A rocker shares a serving robot's weight between a drive wheel and a caster. Positions are from the pivot's axis.

- Pivot: 8 mm pin in a clevis 22 mm wide, in two flanged bushes, 10 mm outside, flanges 15 × 1 mm.
- Damper: 43 mm ahead, level; bush 10 × 20 mm, fork 20.8 mm wide.
- Wheel axle: 43 mm behind, 31.5 mm below; 17 mm, level flats 14 mm apart. It comes from below and is held by a strap with two M6 × 25 screws, 32 mm apart.
- Brake: two M4 screws across the arm, 16 mm either side of the axle, 23.5 mm above it.
- Caster: M10 × 40 stem, 80 mm ahead; its 17 mm hexagon, 4 mm high, ends 29 mm below.
- Buffers, 15 mm across, 109 mm behind: faces 15 mm below and 26 mm above. They stop it at 6° each way.
- Loads: 200 N at the tyre, whose middle is 60 mm outboard of the arm's, and 145 N at the caster, three times both on sills; 15 N m at the axle.
- 4,800 a year, for both sides.

All the interfaces lie in one plane, so the arm is a flat profile, laser-cut from 20 mm 6061 plate. Eyes, seats and the holes for screws and stem are then machined. It is alike on both faces and fits either side of the robot.

The caster sets the thickness: its hexagon measures 19.6 mm over the corners. A slot in the nose, 17.2 mm wide and 3 mm deep, keeps it from turning while the nut is tightened from above.

At the pivot both faces are spot-faced 0.3 mm deep. With the bush flanges that makes 21.4 mm in the 22 mm clevis.

The axle's seat is a 17.1 mm slot, open below. The arm ends 0.4 mm above the axle's lower flat, so the strap pulls up on the flat and clamps the axle without play. Its M6 threads are 16 mm deep.

The tail's two faces are angled so that each lies flat on its buffer at 6°, which spreads the blow over the rubber.

The part in CadQuery (millimetres):

```python
"""Swing arm. x counts from the middle of its thickness, y from the robot's middle and z from the floor; the front is -y. The pivot's axis is at y = -98, z = 114."""

import math

import cadquery as cq

SIDES = (-1, 1)  # left, right
CLEAR = {3: 3.4, 4: 4.5, 5: 5.5, 6: 6.6, 8: 9}  # clearance holes
PLATE_T = 4
CHASSIS_Z = 85
CHASSIS_TOP = CHASSIS_Z + PLATE_T
AXLE_Y = -55
TYRE_D = 165
AXLE_Z = TYRE_D / 2
AXLE_D = 17
AXLE_FLATS = 14
BRAKE_SCREW = (16, 23.5)
ARM_T = 20
ARM_SWING = 6
PIVOT = (-98, 114)
LOWER_EYE = (-141, 114)
BUSH_D = 10
SPOT_FACE = (16, 0.3)
CAP_PITCH = 32
BUFFER_Y, BUFFER_D, BUFFER_H, BUFFER_TOP = 11, 15, 10, 150
CASTER_Y = 178
STEM_D = 10
STEM_FLATS = 17
STEM_SINK = 3
NOSE_L = 30
NOSE_H = 24


def polygon(points, rounds):
    """A sketch through the points; rounds gives the radius at each, or 0."""
    shape = cq.Sketch().polygon([*points, points[0]])
    for point, radius in zip(points, rounds):
        if radius:
            shape.reset().vertices(cq.selectors.NearestToPointSelector((*point, 0))).fillet(radius)
    return shape.reset()


SEAT_TOP, SEAT_FOOT, SEAT_W = AXLE_Z + AXLE_FLATS / 2, AXLE_Z - AXLE_FLATS / 2 + 0.4, AXLE_D + 0.1  # the cap draws up onto the axle's flat
CAP_TAPPED, CAP_DRILLED, LEAD_IN = 16, 20, 0.5
STEM_HOLE, STEM_SLOT, NOSE_TOP = STEM_D + 0.5, STEM_FLATS + 0.2, CHASSIS_Z + NOSE_H
BRAKE_SCREWS = [(AXLE_Y + k * BRAKE_SCREW[0], AXLE_Z + BRAKE_SCREW[1]) for k in SIDES]  # y, z


def swung(y, z, angle):
    """A point of the arm that reaches (y, z) when the arm has swung by that angle."""
    dy, dz, a = y - PIVOT[0], z - PIVOT[1], math.radians(-angle)
    return (PIVOT[0] + dy * math.cos(a) - dz * math.sin(a), PIVOT[1] + dy * math.sin(a) + dz * math.cos(a))


def arm_profile():
    """Nose for the front caster, damper eye, pivot eye, axle block and a tail that lies flat on each buffer."""
    z, eye, tip = PIVOT[1], 11, BUFFER_Y + BUFFER_D / 2 + 4
    low, high = CHASSIS_TOP + BUFFER_H, BUFFER_TOP - BUFFER_H
    front, back = -CASTER_Y - NOSE_L / 2, -CASTER_Y + NOSE_L / 2
    fore, aft = AXLE_Y - CAP_PITCH / 2 - 8, AXLE_Y + CAP_PITCH / 2 + 8
    nose = [(LOWER_EYE[0] - eye, z + eye), (back, NOSE_TOP), (front, NOSE_TOP), (front, CHASSIS_Z - STEM_SINK), (back, CHASSIS_Z - STEM_SINK), (back, CHASSIS_Z + 5), (back + 12, z - eye)]
    points = [(fore, z - eye), (fore, SEAT_FOOT), (aft, SEAT_FOOT), (aft, z - 16), swung(BUFFER_Y - 22, low, -ARM_SWING),
              swung(tip, low, -ARM_SWING), swung(tip, high, ARM_SWING), swung(BUFFER_Y - 22, high, ARM_SWING), (AXLE_Y, z + eye)]
    return polygon(nose + points, [10, 4, 3, 0, 0, 8, 10, 5, 0, 0, 10, 15, 3, 3, 20, 20])


spot, sunk = SPOT_FACE
arm = cq.Workplane("YZ").placeSketch(arm_profile()).extrude(ARM_T / 2, both=True)
for k in SIDES:  # for the bushes' flanges
    arm = arm.cut(cq.Workplane("YZ", origin=(k * ARM_T / 2, *PIVOT)).circle(spot / 2).extrude(-k * sunk))

bushes = cq.Workplane("YZ").pushPoints([PIVOT, LOWER_EYE]).circle(BUSH_D / 2).extrude(ARM_T, both=True)
seat_profile = polygon(
    [(AXLE_Y - SEAT_W / 2, 0), (AXLE_Y + SEAT_W / 2, 0), (AXLE_Y + SEAT_W / 2, SEAT_TOP), (AXLE_Y - SEAT_W / 2, SEAT_TOP)],
    [0, 0, 2, 2],
)
seat = cq.Workplane("YZ").placeSketch(seat_profile).extrude(ARM_T, both=True)
stem_slot = cq.Workplane(origin=(0, -CASTER_Y, CHASSIS_Z - STEM_SINK)).box(2 * ARM_T, STEM_SLOT, 2 * STEM_SINK)
arm = arm.cut(bushes).cut(seat).cut(stem_slot)
arm = arm.edges("%CIRCLE").filter(lambda e: e.IsClosed() and e.radius() < spot / 2 - 1).chamfer(LEAD_IN)

screw_hole = (
    cq.Workplane("XZ")
    .polyline([(0, 0), (6 / 2, 0), (6 / 2, CAP_TAPPED), (5 / 2, CAP_TAPPED), (5 / 2, CAP_DRILLED), (0, CAP_DRILLED + 0.9)])
    .close()
    .revolve(360, (0, 0, 0), (0, 1, 0))
)
for k in SIDES:
    arm = arm.cut(screw_hole.translate((0, AXLE_Y + k * CAP_PITCH / 2, SEAT_FOOT)))

arm = arm.cut(cq.Workplane(origin=(0, -CASTER_Y, CHASSIS_Z)).circle(STEM_HOLE / 2).extrude(NOSE_H))
arm = arm.cut(cq.Workplane("YZ").pushPoints(BRAKE_SCREWS).circle(CLEAR[4] / 2).extrude(ARM_T, both=True))

result = arm
```
